Please design the backing that hinges a flexible leaf to the two curved panels beside it, in a ball folded by hand.

Datum: the leaf's back plane, z outward. The leaf's corners, in mm, are (4.1, 6.5), (31.3, 33.8), (−16, 88), (−32, 69), (−31.3, 33.8) and (−4.1, 6.5); the tip at (−16, 88) has a 1.5 mm radius. The first and fifth edges are the seams, each with a 3.5 mm gap to its panel when they are laid flat.

The panels' cloth-covered backs are cylinders of 47.3 mm radius. The right one's axis passes through (61.9, −4.0, 8.2) along (0.707, 0.276, −0.651); the left one mirrors it in x. Each panel's middle line crosses its back square to the axis, level with that point, and the half beyond it is kept for another hinge.

The seams flex 20° either way. The leaf also curls inward beyond a line that crosses x = 0 at y = 37 and is turned 23° anticlockwise. A visitor may pull the leaf with 20 N. No backing may show at free edges, and no seam may gape. Indoor use; 800 a year.

Woven polyester, 0.3 mm thick, folds freely and adds little stiffness to the curling leaf. It is laser-cut flat, which also seals the edges, and glued all over the leaf's back. It stops 0.3 mm inside the free edges.

At each seam it runs on as a flap behind the curved panel. A flat flap 25.6 mm high would stand 1.7 mm off a 47.3 mm cylinder, so I snip it into tabs 5.9 mm wide, which lie within 0.1 mm. Each tab has its own fold, from 55° near the origin to 72° at the far end. Tabs are up to 17 mm long and stop short of the panel's middle.

Each side has four tabs. On the left the leaf curls away beyond the third, so the fourth is left unglued, with no adhesive on the panel under it either, and slides as the leaf curls. Cut flat, it springs back against the panel. It is as long as the right one's, about 10 mm, and reaches at least 3 mm behind the panel's edge; one of 7 mm would reach only 1 mm at its far end, and a pull on the leaf could draw it out. A 2.4 mm lip in place of this tab wouldn't close the seam: the folded gap is 2.5 to 3.0 mm, and the lip, in the leaf's plane, would stand about 1.5 mm off the panel's edge, so the last 10 mm would gape.

If the left flap's three glued tabs take the whole pull, 20 N over 24 mm of crease is 0.8 N/mm. Contact adhesive should peel at about 1 N/mm, which needs a test.

CAD program (CadQuery, mm):

```python
"""Lower lining: the backing of one lower leaf.

The origin lies at (0, 48) in the brief's datum, with x turned 10 degrees anticlockwise; z is the same.
Here a leaf is a petal, and a curved panel is a diamond. Four diamonds form a ring, corner to corner, with a square opening
between each two, and four petals above and four below; cut flat, they all lie in a row. The orange face is the outer one.
"""

from math import degrees, radians, sqrt, tan
import cadquery as cq

SHEET = 2.0  # furniture linoleum on its paper back: 2.1 kg a square metre, about 150 MPa, R25 at least where it flexes
CLOTH = 0.3  # woven polyester, glued all over with polychloroprene contact adhesive, 250 g a square metre
LINING_INSET = 0.3  # from a panel's free edges
SIDES = 4
DIAGONAL = 75  # from one square opening to the next
SPREAD = 45  # from a petal's middle line to each of its seams, so that the whole row lies flat
SEAM_START = 7.5  # along the seam, from the middle of a square opening
SEAM_END = 46
GAP = 3.5  # of free cloth between two panels
TIP = (-16, 88)  # one blank for all eight petals; tucked, opposite long edges stay 8 apart at the pole
SHOULDER = (-32, 69)
TIP_RADIUS = 1.5
TAB_PITCH = 6.4  # up the diamond
TAB_LENGTH = 17  # across the diamond, a lap of 12 square to the seam
TAB_TAPER = 0.5  # on each side
SNIP = 0.5
TABS = {1: 4, -1: 4}  # on the long and the short side; the short side's last is left unglued, and slides as the petal curls away
CREASE_RADIUS = 0.8  # outside; the slack in the middle of a seam isn't drawn
WAIST_OUT = 40.6  # from the ball's axis to the back of a diamond's middle
LEAN = 23  # of a petal, toward the axis
RISE = 0.5  # of a petal, as its hinges give


def pos(x=0, y=0, z=0):
    return cq.Location(cq.Vector(x, y, z))


def turn_x(angle):
    return cq.Location(cq.Vector(0, 0, 0), cq.Vector(1, 0, 0), angle)


def turn_z(angle):
    return cq.Location(cq.Vector(0, 0, 0), cq.Vector(0, 0, 1), angle)


WAIST_RADIUS = 45  # a diamond bows over its whole height; squeezed until its neighbours are flat, it keeps R28
WAIST_BOW = 74
WAIST_ARC = radians(WAIST_BOW) * (WAIST_RADIUS + SHEET / 2)
OPEN = pos(0, 48) * turn_z(10)  # lower petals: untucked, and flat
EDGE = DIAGONAL / sqrt(2)  # of a diamond, and from the ball's axis to an opening
PETAL = pos(0, -EDGE) * turn_x(90 - LEAN) * pos(0, RISE)  # at the front opening
DIAMOND = {side: turn_z(side * 180 / SIDES) * pos(0, -WAIST_OUT) * turn_x(90) for side in (-1, 1)}  # left and right of it


def at(place, *point):
    return cq.Vector(*(place * pos(*point)).toTuple()[0])


def seam_point(along, inward, side=1):
    """In the flat, from the middle of an opening: along its right (1) or left (-1) seam, and in toward the petal."""
    point = at(turn_z(SPREAD), along, inward)
    return cq.Vector(side * point.x, point.y, 0)


def inset(outline, by=LINING_INSET):
    """An anticlockwise outline, drawn in on every side."""
    normals = [cq.Vector(a.y - b.y, b.x - a.x, 0).normalized() for a, b in zip(outline, outline[1:] + outline[:1])]
    return [corner + (m + n) * (by / (1 + m.dot(n))) for corner, m, n in zip(outline, normals[-1:] + normals, normals)]


LONG_SIDE = [seam_point(along, GAP / 2) for along in (SEAM_START, SEAM_END)]
SHORT_SIDE = [seam_point(along, GAP / 2, -1) for along in (SEAM_END, SEAM_START)]
PETAL_OUTLINE = [*LONG_SIDE, cq.Vector(*TIP, 0), cq.Vector(*SHOULDER, 0), *SHORT_SIDE]


def rolled(y):
    """Where the linoleum's back lies, y past the first line of a diamond's bow."""
    radius = WAIST_RADIUS + SHEET / 2  # of the linoleum's middle layer, which keeps its length
    arc = min(max(y, 0), WAIST_ARC)
    centre = pos(0, 0, SHEET / 2 + radius)
    return centre * turn_x(degrees(arc / radius)) * centre.inverse * pos(0, y - arc)


WAIST_START = rolled(WAIST_ARC / 2).inverse  # a diamond's origin is its middle


def past_crease(root, fold):
    return root * pos(0, 0, -CREASE_RADIUS) * turn_x(-fold) * pos(0, 0, CREASE_RADIUS)


def crossing(seat, y):
    """Where the line along x at y on a seat meets the petal's plane."""
    start = at(seat, 0, y)
    along = at(seat, 1, y) - start
    return start - along * (start.z / along.z)


def tab(side, number):
    """A tab's root, width, fold and outline, seen from its petal.

    It lies on the diamond's lining, within 0.1, and is creased where it meets the petal's plane.
    """
    up = seam_point(SEAM_START, 0).y + (number + 0.5) * TAB_PITCH
    seat = PETAL.inverse * DIAMOND[side] * WAIST_START * rolled(WAIST_ARC / 2 + up) * pos(0, 0, -CLOTH)
    half = side * (TAB_PITCH - SNIP) / 2
    first, second = (crossing(seat, y) for y in (half, -half))
    fold = degrees((at(seat, 0, 0, 1) - at(seat)).getAngle(cq.Vector(0, 0, 1)))
    crease = cq.Location(cq.Plane(first, second - first, cq.Vector(0, 0, 1)))
    root = crease * pos(0, -CREASE_RADIUS * tan(radians(fold / 2)))
    middle = (first + second) * 0.5
    reach = max(abs(at(seat.inverse, *middle.toTuple()).x) - TAB_LENGTH, SNIP)  # short of the diamond's middle line
    end = [at(past_crease(root, fold).inverse * seat, -side * reach, way * (half - side * TAB_TAPER)) for way in (-1, 1)]
    width = (second - first).Length
    return root, width, fold, [(0, 0), *((p.x, p.y) for p in reversed(end)), (width, 0)]


FLAPS = {side: [tab(side, number) for number in range(count)] for side, count in TABS.items()}


def lining_outline():
    """A petal's lining in the flat, up to the creases of its tabs."""
    first, *crown, last = inset(PETAL_OUTLINE)
    long, short = ([at(root, x, 0) for root, width, *_ in FLAPS[side][::side] for x in (width, 0)] for side in (1, -1))
    return [first, *long, *crown, *short, last]


def flat_layer(outline, thickness):
    """A layer of an open petal."""
    corners = [at(OPEN.inverse, corner.x, corner.y) for corner in outline]
    return (
        cq.Workplane("XY")
        .polyline([(p.x, p.y) for p in corners])
        .close()
        .extrude(thickness)
        .edges("|Z")
        .edges(">Y")
        .fillet(TIP_RADIUS)
    )


def with_flaps(lining):
    for petal_root, width, fold, outline in FLAPS[1] + FLAPS[-1]:
        root = OPEN.inverse * petal_root
        crease = (
            cq.Workplane(cq.Plane(root * turn_x(90)))
            .polyline([(0, 0), (0, -CLOTH), (width, -CLOTH), (width, 0)])
            .close()
            .revolve(fold, (0, -CREASE_RADIUS), (-1, -CREASE_RADIUS))
        )
        flap = cq.Workplane(cq.Plane(past_crease(root, fold))).polyline(outline).close().extrude(-CLOTH)
        lining = lining.union(crease).union(flap)
    return lining


result = with_flaps(flat_layer(lining_outline(), -CLOTH))
```
